Each gripper has two of these sliding jaws (6,000 a year), which carry the user's fingers and must resist 240 N upward and 11 N m about any axis. With the datum on the sole below the gripping face, X outward and Z up, the jaw runs 7.6 mm in a greased T-groove 18 mm wide and 7 mm high, with a 9 mm mouth whose top is at Z 11; a crank's round tip, 5.9 mm across, drives it at X 7.5, Z 2 to 3, with up to 764 N; its nose is cut flat 1.7 mm past the tip's centre, so it reaches only to Z 4.9. The gripper's centre line is 10.7 mm inward when closed, where a rod head 14 by 7 mm rises as the jaws part, and with it the crank's long arm, 7 mm wide, which enters the foot from the toe to X −1.8 and up to Z 2.9; a cover from Z 13.6 to 15 has its window, 16 mm wide, from X −9.8 to 15 when open; and fingers need two M5 threads at Z 30.3 ± 8.2 with a 4 mm H8 dowel hole between them.

The foot and the crank's slot slide under load, so the jaw is hard: 420 stainless at 52 HRC. With steps on every side, investment casting leaves little to mill; foot and slot are ground after hardening.

A long foot resists tilting. Mine reaches from X −10.2 to 14.5, which leaves 0.5 mm to the centre line when closed. It is 17.94 by 6.94 mm, with rounded ends that ride on the grease. The neck is 8.6 mm wide and 21.9 mm long, and 11 N m bends it with 11,000 / 270 = 41 MPa.

The slot across the sole is 6 mm wide and 5.4 mm deep. A pocket in the toe makes room for the rod head and the crank's long arm. Above the neck, the heel ends at X 14, inside the cover's window. From Z 15.5 the post widens to 22 mm and passes over the cover. A low shelf toward the centre closes the window behind the open jaw.

CAD program (build123d, mm):

```python
"""Jaw. Origin: on the sole, under the gripping face."""

from math import radians, tan
from build123d import *

DRILL_POINT = 140
LEAD_IN = 0.3
ANODISE = 0.03  # hard coat of the T-groove; half of it grows outward from each wall
M5 = 5
BODY_Z = 59
BORE_FLOOR = 21
PIVOT_X = 22
LEVER_IN = 17.5
LEVER_OUT = 9
OUT_TIP = 6
PISTON_H = 15.2
PLUG_H = 8
RECESS_R = 3.2
GUIDE_FLOOR = 76
GUIDE_W = 18
GUIDE_H = 7
GUIDE_PLAY = 0.03  # after anodising; the jaws are graded in steps of 0.01 to suit the gauged groove
LEVER_SLOT_Y = 7.6
JAW_X, JAW_Y, JAW_TOP, JAW_GAP, JAW_CHAMFER = 22, 15, 121, 21.4, 0.4
JAW_HOLE_Z, JAW_HOLE_PITCH, DOWEL_D = 106.3, 8.2, 4  # finger face: two M5 and a 4 H8 dowel hole
HEEL_X, OVERHANG_Z, HEEL_R = 14, 91.5, 1  # the post overhangs its heel and rides out over the cap
RAMP_X, RAMP_Z = 0.9, 1.2  # under the overhang; it eases the cover's snap hooks out as the cover is pulled off upward
SHELF_Z, SHELF_R = 89.1, 2
TOE_X, FOOT_END_X, NECK_Y, NECK_TOP, NECK_SETBACK = 10.2, 14.5, 8.6, 87.3, 1.4
FOOT_R, FOOT_CHAMFER, FOOT_LEAD = 1, 0.4, 0.5  # the foot's ends are rounded to ride on the grease; its long edges clear the groove's corners
DRIVE_DEPTH, DRIVE_R, DRIVE_LEAD = 5.4, 0.5, 0.5  # slot across the sole for the lever's short arm, filled with grease
TOE_WAY_END, TOE_WAY_DEPTH = 1.4, 4.2  # between the toe's runners, for the rod's head and the lever's long arm
PLUG_Z = BODY_Z - PLUG_H
PISTON_STROKE = PLUG_Z - BORE_FLOOR - PISTON_H
JAW_STROKE = PISTON_STROKE * LEVER_OUT / LEVER_IN
OUT_TIP_X = PIVOT_X - JAW_STROKE / 2
DRIVE_X = OUT_TIP_X - JAW_GAP / 2
FOOT_Y, FOOT_H = GUIDE_W - GUIDE_PLAY - ANODISE, GUIDE_H - GUIDE_PLAY - ANODISE
SOLE_Z = GUIDE_FLOOR + (GUIDE_H - FOOT_H) / 2
ON_FLOOR = (Align.CENTER, Align.CENTER, Align.MIN)


def point_length(d):
    """Height of a drill's cone."""
    return d / 2 / tan(radians(DRILL_POINT / 2))


def stepped_hole(*steps, pointed=False):
    """The room of a hole that runs down from z = 0, through its (diameter, depth) corners."""
    d, depth = steps[-1]
    with BuildPart() as room:
        with BuildSketch(Plane.XZ):
            with BuildLine():
                Polyline((0, 0), *[(a / 2, -b) for a, b in steps], (0, -depth - pointed * point_length(d)), close=True)
            make_face()
        revolve(axis=Axis.Z)
    return room.part


def mouth(d, lead=LEAD_IN, depth=0):
    """The two corners of a hole's lead-in."""
    return (d + 2 * lead, depth), (d, depth + lead)


def jaw_post():
    """All of the jaw above its neck, in the jaw's frame."""
    neck, shelf, overhang, top = (z - SOLE_Z for z in (NECK_TOP, SHELF_Z, OVERHANG_Z, JAW_TOP))
    with BuildPart() as post:
        with BuildSketch(Plane.XZ) as flank:
            Polygon((-TOE_X, neck), (HEEL_X, neck), (HEEL_X, overhang), (JAW_X - RAMP_X, overhang), (JAW_X, overhang + RAMP_Z),
                    (JAW_X, top), (0, top), (0, shelf), (-TOE_X, shelf), align=None)
            fillet(flank.vertices().sort_by_distance((0, shelf, 0))[0], SHELF_R)
            fillet(flank.vertices().sort_by_distance((HEEL_X, overhang, 0))[0], HEEL_R)
        extrude(amount=JAW_Y / 2, both=True)
        flanks = post.faces().filter_by(Axis.Y).edges().filter_by(lambda e: e.center().Z > neck + JAW_CHAMFER)
        chamfer(flanks + post.faces().sort_by(Axis.Z)[-1].edges().filter_by(Axis.Y), JAW_CHAMFER)
    return post.part


def toe_way_room():
    """The room between the runners of the jaw's toe."""
    with BuildPart() as room:
        with BuildSketch():
            with Locations((TOE_WAY_END, 0)):
                RectangleRounded(2 * TOE_X, LEVER_SLOT_Y, RECESS_R, align=(Align.MAX, Align.CENTER))
        extrude(amount=TOE_WAY_DEPTH)
        fillet(room.faces().sort_by(Axis.Z)[-1].edges(), DRIVE_R)
    return room.part


post, length, middle = jaw_post(), TOE_X + FOOT_END_X, (FOOT_END_X - TOE_X) / 2
through = lambda d: stepped_hole(*mouth(d), (d, JAW_X - LEAD_IN), (d + 2 * LEAD_IN, JAW_X))
thread, dowel_hole = through(M5), through(DOWEL_D)
toe_way = toe_way_room()
with BuildPart() as jaw:
    # the foot that runs in the T-groove, with no sharp edge
    with BuildSketch(Plane.XZ):
        with Locations((middle, FOOT_H / 2)):
            RectangleRounded(length, FOOT_H, FOOT_R)
    extrude(amount=FOOT_Y / 2, both=True)
    with BuildSketch(Plane.YZ) as section:
        Rectangle(FOOT_Y, FOOT_H, align=(Align.CENTER, Align.MIN))
        chamfer(section.vertices(), FOOT_CHAMFER)
    extrude(amount=JAW_X, both=True, mode=Mode.INTERSECT)
    with BuildSketch() as plan:
        with Locations((middle, 0)):
            Rectangle(length, FOOT_Y)
        chamfer(plan.vertices(), FOOT_LEAD)
    extrude(amount=FOOT_H, mode=Mode.INTERSECT)
    with Locations((middle, 0, FOOT_H)):
        Box(length - 2 * NECK_SETBACK, NECK_Y, NECK_TOP - SOLE_Z - FOOT_H, align=ON_FLOOR)
    add(post)
    # drive slot, open at both ends
    with BuildSketch(Plane.XZ) as slot:
        half = [(OUT_TIP / 2 + DRIVE_LEAD, 0), (OUT_TIP / 2, DRIVE_LEAD), (OUT_TIP / 2, DRIVE_DEPTH)]
        Polygon(*[(DRIVE_X + x, z) for x, z in half], *[(DRIVE_X - x, z) for x, z in reversed(half)], align=None)
        fillet(slot.vertices().group_by(Axis.Y)[-1], DRIVE_R)
    extrude(amount=GUIDE_W, both=True, mode=Mode.SUBTRACT)
    add(toe_way, mode=Mode.SUBTRACT)
    with Locations(Plane((JAW_X, 0, JAW_HOLE_Z - SOLE_Z), (0, 1, 0), (1, 0, 0))):
        add(dowel_hole, mode=Mode.SUBTRACT)
        with GridLocations(0, 2 * JAW_HOLE_PITCH, 1, 2):
            add(thread, mode=Mode.SUBTRACT)

result = jaw.part
```
